- Carries one driven wheel of a 1.4 t field machine at the foot of its leg. 20 a year.
- Datum: the wheel's axis; "up" runs along the leg, which leans 26° from the upright.
- Tyre: 730 mm in diameter, 200 wide. The hydraulic motor's seat lies 124 mm from the tyre's middle plane, and this part must fit between the two.
- Motor: flange 142 mm square, spigot 125 mm, four holes for M12 on a 160 mm circle at 45°. The flange is 16 mm thick.
- On the tyre side, a 180 x 100 mm tube with a 5 mm wall butts against the part, its centre 528 mm up. It joins the leg to the frame.
- On the motor side, an open channel 192 mm wide, up to 96 mm deep and with 4 mm walls, stands on the part from 75 mm below the axis to 578 mm up.
- Two 16 mm hoses and a cable pass from the tube into the channel.
- Loads: 4 kN upright at the tyre's middle, 2 kN sideways at the ground, 900 N m of braking. Mud and rain.

There are 24 mm between tyre and motor seat. A 12 mm plate leaves 12 mm of air beside the tyre, and takes M12 threads one diameter deep, so no nuts are needed on the tyre side.

Just above the motor the plate is 204 mm wide. The loads bend it with 2 kN × 430 mm + 4 kN × 118 mm = 1.3 kN m. The plate alone would see 272 MPa, so I use S355; the channel lowers that, and the motor's flange bridges the spigot hole. Just under the tube the loads bend it more, with 2 kN × 795 mm + 4 kN × 118 mm = 2.1 kN m. The plate alone would see 421 MPa there and yield, so it needs the channel, which makes it a box 108 mm deep and brings the stress down to about 22 MPa.

It is a flat laser-cut blank, 681 mm long. It stands 6 mm proud of the channel on each side and 8 mm above the tube, which leaves ledges for the welds. The hose window, 130 × 84 mm with 30 mm corners, lies wholly inside the tube's bore and is large enough for hose ends to pass. The four motor holes are tapped after cutting, and masked when the welded leg is powder coated.

The model, in build123d:

```python
"""Strut plate."""

import functools
import math
from build123d import *

S355 = "structural steel S355"
GREEN = "#17a272 paint"
STRUT_W = 192
STRUT_T = 12
STRUT_TOP = 578
BRIDGE_H = 100
STRUT_END = -95
STRUT_WINDOW = (130, 84, 30)
WHEEL_MOTOR_HOLES = (160, 4, 45)
WHEEL_MOTOR_SPIGOT = 125


def piece(label=None, **facts):
    """Labels a piece for the parts list, with its function's name or the label, and builds it once."""
    def enter(make):
        built = functools.cache(make)
        built.label = label or make.__name__[5:].replace("_", " ").capitalize()
        built.facts = facts
        return built
    return enter


def made(material, finish, **facts):
    return piece(material=material, finish=finish, **facts)


def sin(angle):
    return math.sin(math.radians(angle))


def cos(angle):
    return math.cos(math.radians(angle))


def ring(diameter, count, first=0):
    """Points on a pitch circle."""
    return [(diameter / 2 * cos(first + 360 * k / count), diameter / 2 * sin(first + 360 * k / count)) for k in range(count)]


def contour(*corners):
    """A polygon; a corner with a third number is rounded to that radius."""
    if sum(a[0] * b[1] - a[1] * b[0] for a, b in zip(corners, corners[1:] + corners[:1])) < 0:
        corners = corners[::-1]
    with BuildSketch(mode=Mode.PRIVATE) as sketch:
        Polygon(*[c[:2] for c in corners], align=None)
        for x, y, radius in (c for c in corners if len(c) == 3):
            fillet(sketch.vertices().sort_by_distance((x, y, 0))[0], radius)
    return sketch.sketch


def holes(d, *centres):
    with Locations(*centres):
        Circle(d / 2, mode=Mode.SUBTRACT)


@made(S355, GREEN)
def make_strut_plate():
    half = STRUT_W / 2 + 6
    with BuildPart() as part:
        with BuildSketch():
            add(contour((-half, STRUT_END, 15), (half, STRUT_END, 15), (half, STRUT_TOP + 8, 6), (-half, STRUT_TOP + 8, 6)))
            holes(WHEEL_MOTOR_SPIGOT + 0.5, (0, 0))
            holes(12, *ring(*WHEEL_MOTOR_HOLES))
            with Locations((0, STRUT_TOP - BRIDGE_H / 2)):
                RectangleRounded(*STRUT_WINDOW, mode=Mode.SUBTRACT)  # hose way
        extrude(amount=STRUT_T / 2, both=True)
    return part.part


result = make_strut_plate()
```
